This rack holds 24 upright microscope slides (76 x 26 x 1 mm) while needles drip stain on them from above. Each slide has a cover plate of the same width in front of it. The pair is 6.4 mm thick at its foot and thickens upward: its rear face leans 0.5 degrees back, its front face 2 degrees forward.

The datum is the middle of the rack's place on the deck. Lanes lie at x -19 and +9, with 12 needle positions at 9 mm pitch, centred in y. A slide's rear face stands 3.2 mm behind the needle, its foot 12 mm above the deck. Used stain must fall through deck openings from x -31.5 to +21.5, 106 mm long. A 3 mm plate locates the rack in a window of 69.9 x 111.9 mm, whose front right corner is filled, 10.5 wide and 9 deep.

A wire handle, 5 mm thick, stands at x 28, y ±40, on feet 14 mm up with M3 threads. A loaded rack weighs about 0.4 kg. Alcohol and stains; 400 a year.

24 accurate slots in a piece that lives in stain and alcohol call for moulding, in polypropylene.

The slots copy the pair's own wedge: 6.4 mm at the foot, 0.5 degrees behind and 2 in front. Pushing the cover plate down presses it on its slide. The same angles free the mould. The ribs between slots are 2.6 mm at the root and 1.3 mm at the top.

Stain has to fall straight through, so each lane is open from top to bottom. Only the slides' edges are held, in grooves about 2 mm deep that end on ledges 12 mm up. At 42 mm the rack holds the lower 30 mm of the glass and leaves the rest free to grasp.

Outside it is 70 x 112 mm at the top, and half a degree of draft leaves 0.3 mm a side in the window. A notch in the front right corner fits the filled one, so the rack goes in one way round only.

Beside the lanes two sockets, 16 mm deep, take the handle, with screws from below. They widen upward, which leaves room for scatter in the wire's bends. The sprue is under the middle wall.

The part in FreeCAD (millimetres):

```python
"""Rack. Two lanes of slides stand on ledges. Each lane is open below, and drains into the sump."""

import math
import FreeCAD as App
import Part
from FreeCAD import Vector

DRAFT = 1
NEEDLE_PITCH = 9
NEEDLE_ROW = 14
SLIDE, SLIDES, SLIDE_REST = (26, 1, 76), 12, 12  # ISO 8037 slide
SLIDE_LANES = (-5 - NEEDLE_ROW, -5 + NEEDLE_ROW)
RACK_W, RACK_L, RACK_H, RACK_WALL, RACK_KEY, RACK_LEDGE = 70, 112, 42, 2, 9, 2.2
SLOT_W, SLOT_LEAN, SLOT_WEDGE, SLOT_BACK = 6.4, 0.5, 2, 3.2  # at its foot; the angles of its rear and front faces; its rear face behind the needle
WIRE_X = 28
WIRE_SPAN = 80
WIRE_D = 5
WIRE_FOOT = SLIDE_REST + 2


def about(middle, size):
    return middle - size / 2, middle + size / 2


def outline(points, z, inset=0.0):
    """A wire at z through the square corners (x, y, radius), counterclockwise, moved in by the inset."""
    corners = [Vector(p[0], p[1], z) for p in points]
    ends = []
    for k, here in enumerate(corners):
        a = (corners[k - 1] - here).normalize()
        b = (corners[(k + 1) % len(corners)] - here).normalize()
        turn = 1 if b.cross(a).z > 0 else -1  # -1 at an inner corner
        r = points[k][2] - turn * inset if points[k][2] else 0
        corner = here + (a + b) * (turn * inset)
        ends.append((corner + a * r, corner + (a + b) * (r * (1 - math.sqrt(0.5))), corner + b * r, r))
    edges = []
    for k, (start, middle, end, r) in enumerate(ends):
        if r:
            edges.append(Part.Arc(start, middle, end).toShape())
        edges.append(Part.LineSegment(end, ends[(k + 1) % len(ends)][0]).toShape())
    return Part.Wire(edges)


def rect(us, vs, r=0):
    return [(us[0], vs[0], r), (us[1], vs[0], r), (us[1], vs[1], r), (us[0], vs[1], r)]


def tapered(points, z0, z1, draft):
    """An outline at z0 that leans in by the draft on its way to z1."""
    inset = abs(z1 - z0) * math.tan(math.radians(draft))
    return Part.makeLoft([outline(points, z0), outline(points, z1, inset)], True, True)


def middle_foot(x, height):
    """Under a raised floor: the sprue, trimmed level with the skirt."""
    return Part.makeCone(1.7, 1.7 + height * math.tan(math.radians(DRAFT)), height, Vector(x, 0, 0))


FUNNELS = [(k - (SLIDES - 1) / 2) * NEEDLE_PITCH for k in range(SLIDES)]


def rack_plan(grow=0.0):
    """The notch in its front right corner keys it to the bay plate."""
    x, y, key, r = RACK_W / 2 + grow, RACK_L / 2 + grow, SLIDE_LANES[1] + SLIDE[0] / 2 + 2.5 + grow, 3 + grow
    return [(-x, -y, r), (key, -y, r), (key, RACK_KEY - y, 1 - grow), (x, RACK_KEY - y, r), (x, y, r), (-x, y, r)]


def rack_body():
    under = SLIDE_REST - RACK_WALL
    body = tapered(rack_plan(), RACK_H, 0, DRAFT / 2)
    body = body.cut(tapered(rack_plan(-1.9), 0, under, DRAFT / 2))
    return body.fuse(middle_foot(sum(SLIDE_LANES) / 2, under)).removeSplitter()


def rack_slots(lane):
    """Each takes a slide against its rear face, and a cover plate as a wedge in front of it."""
    rise, width = RACK_H - SLIDE_REST, SLIDE[0] + 0.4
    back, front = (rise * math.tan(math.radians(a)) for a in (SLOT_LEAN, SLOT_WEDGE))
    sides = tapered(rect(about(lane, width + 2 * back), about(0, RACK_L)), RACK_H, SLIDE_REST, SLOT_LEAN)
    x = about(lane, width + 2)[0]
    slots = []
    for y in FUNNELS:
        rear = y + SLOT_BACK
        profile = Part.makePolygon([
            Vector(x, rear, SLIDE_REST),
            Vector(x, rear + back, RACK_H),
            Vector(x, rear - SLOT_W - front, RACK_H),
            Vector(x, rear - SLOT_W, SLIDE_REST),
            Vector(x, rear, SLIDE_REST),
        ])
        slots.append(Part.Face(profile).extrude(Vector(width + 2, 0, 0)).common(sides))
    return slots


t, lean, socket, strip = RACK_WALL, DRAFT / 2, WIRE_D / 2 + 0.4, (SLIDE_LANES[1] + SLIDE[0] / 2 + 2.3, RACK_W / 2 - RACK_WALL)
rack = rack_body()
for x in SLIDE_LANES:
    rack = rack.cut(tapered(rect(about(x, SLIDE[0] + 1 - 2 * RACK_LEDGE), about(0, RACK_L - 2 * t)), RACK_H, SLIDE_REST - t, lean))
for x in SLIDE_LANES:
    rack = rack.cut(rack_slots(x))
rack = rack.cut(tapered(rect(strip, (RACK_KEY + t - RACK_L / 2, RACK_L / 2 - t), 1), RACK_H, SLIDE_REST, lean))
for y in about(0, WIRE_SPAN):
    rack = rack.fuse(tapered(rect((strip[0] - 1, strip[1] + 1), about(y, 11)), SLIDE_REST, WIRE_FOOT + 16, lean))
rack = rack.removeSplitter()
for y in about(0, WIRE_SPAN):
    # for the handle's screws
    under = SLIDE_REST - t
    rack = rack.cut(Part.makeCone(3.4, 1.7, 1.7, Vector(WIRE_X, y, under)))
    rack = rack.cut(Part.makeCylinder(1.7, WIRE_FOOT - under - 1.7, Vector(WIRE_X, y, under + 1.7)))
    # takes the handle, with room for the scatter of its bends
    rack = rack.cut(Part.makeCone(socket, socket + 0.2, 16, Vector(WIRE_X, y, WIRE_FOOT)))
for y in (0, RACK_L / 2 - 6.5):
    rack = rack.cut(Part.makeCylinder(2, t, Vector(WIRE_X + 0.5, y, SLIDE_REST - t)))  # drains

result = rack
Part.show(result)
```
